Two parallel levers pass the closing springs' work to a circuit breaker's contacts. They need a common shaft that keeps them square and makes them swing as one, through 38°.

Distances from the breaker's middle:
- Levers: 14 to 19 mm on each side, with 12 mm holes.
- Rubber buffer between the levers, with a 14 mm hole.
- Steel walls: 31 to 35 mm on each side, with 10 mm holes in which the shaft turns.
- A small crank for the "charged" flag: 36 to 41 mm on the right, with an 8 mm hole. It must turn with the levers.

When charged, the springs push the levers with 1.55 kN and the cams push with 2.55 kN, nearly at right angles. The shaft carries the root of the sum of their squares, 3.0 kN, half at each wall. Each closing releases this load suddenly. The pivots are greased. Quantity: 4,000 a year.

The levers and the flag's crank are placed by the shaft's steps, so it is turned from bar and its seats are ground. The middle is 14 mm thick and 28 mm long: its two shoulders set the distance between the levers. They are pressed against these on seats of 12.02 mm. Each seat has a groove at its shoulder, 1.2 mm wide and 11.5 mm in diameter, with its corners rounded to 0.2 mm. Without it, the grinding wheel would leave a small radius in that corner, and the edge of the lever's hole would ride on it and stop short of the shoulder. The groove leaves 3.8 mm of seat to grip each lever.

Outside the seats the shaft drops to 11.5 mm, so each lever slides freely until it reaches its seat. These lengths end 0.1 mm short of the walls and keep the shaft from wandering. The journals are 9.95 mm. On the right, an 8.04 mm end takes the flag's crank as a press fit.

The 11.5 mm section beside a lever is bent by 1.5 kN at 14 mm from the wall's middle: 1,500 x 14 / 149 = 141 MPa. That is a steady load, and every closing adds a blow. Tempered 42CrMo4 leaves a wide margin for it, without hardening after turning. In the grooves the arm is 16.5 mm, from the wall's middle to the lever's: 1,500 x 16.5 / 149 = 166 MPa. Their rounded corners raise this about 2.5 times, to 415 MPa, which the same steel bears: it yields only above 700 MPa. The shaft is blackened, which hardly changes the fits.

The model, in FreeCAD:

```python
"""Drive shaft."""

import FreeCAD as App
import Part
from FreeCAD import Vector

PRESS, TIGHT = 0.02, 0.04  # oversize of a pressed pin: a small, ground or knurled one, and one that is only turned
PLAY = 0.05  # comes off a running shaft
WALL_IN = 31
WALL_T = 4
WALL_OUT = WALL_IN + WALL_T
PLY_T = 5
DRIVE_X = 14
CLOSING_PAWL_X = 36
RELIEF_D, RELIEF_W, RELIEF_R = 11.5, 1.2, 0.2  # groove at a ground shoulder: its diameter, width and corner radius


def turned(start, *steps, lead=0.4):
    """A round piece along z from start; each step is a diameter and the z at which it ends."""
    points, z = [], start
    for d, end in steps:
        points += [(d / 2, z), (d / 2, end)]
        z = end
    first, last = points[0][0], points[-1][0]
    points = [(first - lead, start), (first, start + lead), *points[1:-1], (last, z - lead), (last - lead, z)]
    corners = [Vector(x, 0, z) for x, z in [(0, start), *points, (0, z), (0, start)]]
    profile = Part.Face(Part.makePolygon(corners))
    return profile.revolve(Vector(0, 0, 0), Vector(0, 0, 1), 360)


seat, journal, outer = 12 + PRESS, 10 - PLAY, DRIVE_X + PLY_T

shaft = turned(-WALL_OUT, (journal, 0.1 - WALL_IN), (11.5, -outer), (seat, -DRIVE_X - RELIEF_W), (RELIEF_D, -DRIVE_X), (14, DRIVE_X),
               (RELIEF_D, DRIVE_X + RELIEF_W), (seat, outer), (11.5, WALL_IN - 0.1), (journal, CLOSING_PAWL_X), (8 + TIGHT, CLOSING_PAWL_X + PLY_T))
grooves = [face for face in shaft.Faces if isinstance(face.Surface, Part.Cylinder) and abs(face.BoundBox.ZLength - RELIEF_W) < 0.01]
result = shaft.makeFillet(RELIEF_R, [edge for face in grooves for edge in face.Edges if isinstance(edge.Curve, Part.Circle)])
Part.show(result)
```
